A drone's 30 L tank rests with its shoulders on two frame beams. One latch on each beam must stop it from lifting and from sliding fore and aft.

Datum: the beam's outer face, x outward, z up, y fore and aft from the latch's middle. The beam's wall is 3.6 mm thick from z = -3 to 3 and 1.6 mm elsewhere; its top is at z = 27, and the tank's shoulder lies at that height. Under the shoulder a lug hangs down to z = 13.5, from x = 6 to 30 and y = -17 to 17. Higher up the tank reaches x = 43 and has a ledge that faces up and outward: it passes x = 38, z = 58 and drops 0.75 mm per mm outward.

In a bump the tank pulls up with 150 N per latch, and braking pushes the lug with as much. It must come off for tank changes. 40,000 a year, in spray and sun.

Both jobs fit in one bracket: a hook over the ledge, and a pocket for the lug. I mould it in glass-filled nylon with 3.6 mm walls.

Two 4.2 mm screws sit 28 mm apart at z = 0, the only place where the beam has enough metal for a thread. From there a floor runs out under the lug, and a wall climbs outside the tank to the hook, whose underside has the ledge's slope.

The pocket is 35.2 mm wide at the beam, so the lug has 0.6 mm each side there and 0.3 mm at its outer end. Its cheeks end 1 mm below the shoulder and also stiffen the floor. On the sloping ledge, 150 N upward brings 150 x 0.75 = 113 N outward. In turning the bracket about its screws the two nearly cancel, so the screws are pulled with little more than those 113 N.

Seen along x nothing hides behind anything else. The mould opens that way, without slides.

The model, in CadQuery:

```python
"""Tank latch."""

import cadquery as cq

ARM_Z = 535                              # height in the drone of the latch's z = 0
BEAM_OUT = 178
BEAM_TOP = 562
CLEAR_L = 4.6

LATCH_SCREWS = (-14, 14)
LATCH_Z = ARM_Z
LEDGE = ((216, 0, 593), (0.75, 0, 1))                      # the face that a latch holds down
KEY_HALF = 17
KEY_LOW = 548.5
LATCH_WALL, LATCH_FLOOR = 3.6, KEY_LOW - LATCH_Z - 1.5


def latch_inside():
    """Its outline toward the tank, from the hook's tip down to the top of the cheeks."""
    x, z = LEDGE[0][0] - BEAM_OUT, LEDGE[0][2] - LATCH_Z
    slope, cheek = LEDGE[1][0], BEAM_TOP - LATCH_Z - 1
    return [(x + 2, z + 3, 0.8), (x, z, 0.8), (x + 5.4, z - 5.4 * slope, 0.8), (x + 5.4, cheek, 0.8), (0, cheek - 0.6, 0)]


def lug_pocket():
    half, out = KEY_HALF + 0.6, latch_inside()[2][0]
    top = BEAM_TOP - LATCH_Z + 3
    return (
        cq.Workplane("YZ", origin=(0, 0, (LATCH_FLOOR + top) / 2))
        .sketch()
        .rect(2 * half, top - LATCH_FLOOR)
        .vertices()
        .fillet(1.5)
        .finalize()
        .extrude(out, taper=0.6)
    )


def latch_moulding():
    """Holds the tank down by its ledge, and fore and aft by its lug; about its screws on the beam's face."""
    (out, knee, _), wall = latch_inside()[2], LATCH_WALL
    half = KEY_HALF + 0.6 + wall

    # x, z and corner radius
    profile = [
        (0, -8, 0),
        (wall, -7.9, 0.8),
        (wall, LATCH_FLOOR - wall, 3),
        (out + wall, LATCH_FLOOR - wall + 0.6, 4),
        (out + wall, knee + 2, 3),
        *latch_inside(),
    ]
    body = cq.Workplane("XZ").polyline([(x, z) for x, z, _ in profile]).close().extrude(30, both=True)
    for x, z, r in profile:
        if r:
            body = body.edges("|Y").edges(cq.selectors.NearestToPointSelector((x, 0, z))).fillet(r)

    sides = cq.Workplane("YZ", origin=(-1, 0, 30)).rect(2 * half, 100).extrude(out + wall + 2, taper=0.6)
    return body.intersect(sides).cut(lug_pocket())


holes = (
    cq.Workplane("YZ")
    .pushPoints([(y, 0) for y in LATCH_SCREWS])
    .circle(CLEAR_L / 2)
    .extrude(LATCH_WALL + 0.5)
)

result = latch_moulding().cut(holes)
```
